The ears of a 20 g robot mouse get bitten, and the toy also lands and rolls on them; they must hold a 50 N upward pull and stay under 35 mm above the floor. Measured from the nose tip (y) and the floor (z), the furry back is 19.4 mm high at y 19.7, and below it the rigid body has a 9.8 × 2.3 mm opening at y 18.8 to 21.1, ending at z 15.3. A key 4.4 mm wide and 1.2 mm thick can be pushed forward right under that lower edge. Yearly need: 300,000 pairs.

Both ears are one TPU moulding, so a single anchor holds them and there is one part to fit. TPU folds when the mouse rolls over and takes a bite better than a rigid plastic.

The ears are 2.5 mm thick and span about 34 mm. Their fronts are dished 1.4 mm deep, which leaves 1.1 mm and makes them read as ears. They lean back 23°, and the tips reach 31 mm.

From the bridge between them a 9.6 × 2.1 mm tab goes down through the body with 0.1 mm of play on each side. The key passes through a slot 4.5 mm wide. Beside the slot 10.7 mm² of tab remains, so 50 N gives 5 MPa. Below it a 2 mm bar hangs on the key. It bends at about 50 N × 4.5 mm / 12 over 1.4 mm³, or 13 MPa, which is a lot for TPU and needs a pull test. The slot's top slopes along the line of draw, so it needs no slide. The tab's lower corners are chamfered to find the opening.

The part in build123d (millimetres):

```python
"""Ears. Built on their front face, with z forward. The origin lies 19.7 mm behind the nose tip and 21.9 mm above the floor; EARS sets them there and leans them back."""

import functools
import math
from bisect import bisect
from build123d import *

WALL = 1.0
DRAFT = 1  # degrees
PLAY = 0.1  # between mouldings that sit together
LEAD_IN = 0.3
LENGTH = 65
BELLY = 1.5  # floor clearance
RIM = BELLY + WALL  # the top of the chassis plate
ROWS = [  # y, half width, height of the back, fullness of the section
    (1, 3.6, 6.3, 2.0), (3, 6.4, 9.4, 2.0), (6, 8.8, 12.2, 2.0), (10.5, 11.5, 15.5, 2.0), (15.5, 13.8, 18.1, 2.1),
    (20, 15.2, 19.5, 2.2), (24, 16.1, 21.2, 2.2), (28, 16.8, 22.7, 2.2), (32, 17.3, 23.4, 2.2), (41.5, 18.6, 23.8, 2.25),
    (48, 17.6, 22.9, 2.25), (54, 15.2, 20.7, 2.25), (58.5, 12.2, 17.8, 2.2), (62.5, 7.5, 12.6, 2.1), (64.3, 3.9, 7.6, 2.0)]
EAR_AT, EAR_LEAN, EAR_T, EAR_EDGE = (0, 19.7, 21.9), 23, 2.5, 0.7
EAR_OUTLINE = [(0, 0.2), (1.1, 0.7), (1.5, 2), (2, 4.4), (3.4, 6.8), (6, 8.8), (10, 9.8), (13.8, 9.1), (16.3, 6.9), (17, 4.2),
               (16, 1.2), (13.5, -1.6), (10.5, -3), (8, -3.4), (6.8, -4), (6.5, -5.5)]
EAR_FOOT = -8
DISH = [(2.5, 2.2), (3.9, 5.9), (6.5, 7.9), (10, 8.8), (13.4, 8.2), (15.4, 6.4), (16, 4.2), (15.1, 1.6), (12.9, -0.9), (10.2, -2.1), (7, -2.3), (3.9, -0.8)]
DISH_CENTRE = (9.2, 3.3)
DISH_ROWS = [(-0.1, 1.02), (0.35, 0.91), (0.75, 0.77), (1.1, 0.55), (1.33, 0.3), (1.4, 0.08)]  # depth, share of the outline
EAR_BED = 0.2  # how deep the bridge lies in the pile
EAR_TAB_W, EAR_TAB_Y, EAR_TAB_Z, EAR_SEAT = 9.6, (18.9, 21), (12.1, 19.9), 15.3
EAR_KEY_W = 4.4
EAR_KEY_T = 1.2
GAP = 0.2


def polar(r, degrees):
    return Vector(r, 0).rotate(Axis.Z, degrees)


EARS = Pos(EAR_AT) * Rot(90 - EAR_LEAN, 0, 0)


def block(xs, ys, zs, mode=Mode.ADD):
    with Locations((sum(xs) / 2, sum(ys) / 2, sum(zs) / 2)):
        Box(*(abs(b - a) for a, b in (xs, ys, zs)), mode=mode)


def between(table, y):
    k = min(max(bisect([p[0] for p in table], y), 1), len(table) - 1)
    (y0, a), (y1, b) = table[k - 1], table[k]
    return a + (b - a) * (y - y0) / (y1 - y0)


@functools.cache
def contour(column, depth):
    """The plan (column 1) or the line of the back (column 2), so deep under the fur's surface."""
    points = [(0, 0), *((row[0], row[column] - BELLY * (column - 1)) for row in ROWS), (LENGTH, 0)]
    line = Edge.make_spline(points, tangents=[(0, 1), (0, -1)], scale=False)
    places = [(line @ (k / 400), line % (k / 400)) for k in range(401)]
    return [(p.X + depth * t.Y, p.Y - depth * t.X) for p, t in places]


def skin(y, angle, depth=0):
    """The point of the section at y that lies so many degrees up from the left rim."""
    half, high = (between(contour(column, depth), y) for column in (1, 2))
    n = between([(0, 2), *((row[0], row[3]) for row in ROWS), (LENGTH, 2)], y)
    way = polar(1, angle)
    way /= (abs(way.X) ** n + abs(way.Y) ** n) ** (1 / n)
    return Vector(half * way.X, y, BELLY + high * way.Y)


def stations(depth, count):
    return [LENGTH / 2 - (LENGTH / 2 - depth) * math.cos(math.radians(2 + 176 * k / (count - 1))) for k in range(count)]


def lofted(rows, floor):
    """The solid under rows of points, each an arch from the left rim to the right, cut off at floor."""
    sections = []
    for points in rows:
        rise = Vector(0, 0, (points[1] - points[0]).length)
        arch = Edge.make_spline(points, [rise, -rise], parameters=list(range(len(points))), scale=False)
        sections.append(Wire([arch, Edge.make_line(points[-1], points[0])]))
    return (Solid.make_loft(sections) & Solid.make_box(LENGTH, 2 * LENGTH, LENGTH, Plane((-LENGTH / 2, -LENGTH / 2, floor)))).solid()


@functools.cache
def dome(depth, floor=RIM):
    """All of the body that lies deeper than depth."""
    return lofted([[skin(y, angle, depth) for angle in range(0, 181, 15)] for y in stations(depth, 36)], floor)


def ear_slot():
    """The key's way through the ears' tab. Its top lies in the line of draw."""
    front, rear, top = EAR_TAB_Y[0] - GAP, EAR_TAB_Y[1], EAR_SEAT + PLAY
    rise = (rear - front) * math.tan(math.radians(EAR_LEAN + DRAFT))
    side = [(front, EAR_SEAT - EAR_KEY_T), (rear, EAR_SEAT - EAR_KEY_T), (rear, top), (front, top + rise)]
    half = (EAR_KEY_W + PLAY) / 2
    return Solid.extrude(Face(Wire.make_polygon([(-half, y, z) for y, z in side])), (2 * half, 0, 0))


with BuildPart() as tab:  # it reaches through the shell
    block((-EAR_TAB_W / 2, EAR_TAB_W / 2), EAR_TAB_Y, EAR_TAB_Z)
    chamfer(tab.edges().group_by(Axis.Z)[0].filter_by(Axis.Y), 2 * LEAD_IN)
    add(ear_slot(), mode=Mode.SUBTRACT)
with BuildPart() as ears:
    with BuildSketch():
        with BuildLine():
            Spline(*((-x, y) for x, y in EAR_OUTLINE[:0:-1]), *EAR_OUTLINE)
            x, y = EAR_OUTLINE[-1]
            Polyline((x, y), (x, EAR_FOOT), (-x, EAR_FOOT), (-x, y))
        make_face()
    extrude(amount=-EAR_T)
    fillet(ears.edges().filter_by(GeomType.BSPLINE), EAR_EDGE)
    centre = Vector(DISH_CENTRE)
    dish = Solid.make_loft([Wire([Edge.make_spline([centre + (Vector(p) - centre) * share - Vector(0, 0, depth) for p in DISH], periodic=True)])
                            for depth, share in DISH_ROWS])
    add([dish, dish.mirror(Plane.YZ)], mode=Mode.SUBTRACT)
    add(EARS.inverse() * dome(EAR_BED), mode=Mode.SUBTRACT)
    add(EARS.inverse() * tab.part)

result = ears.part
```
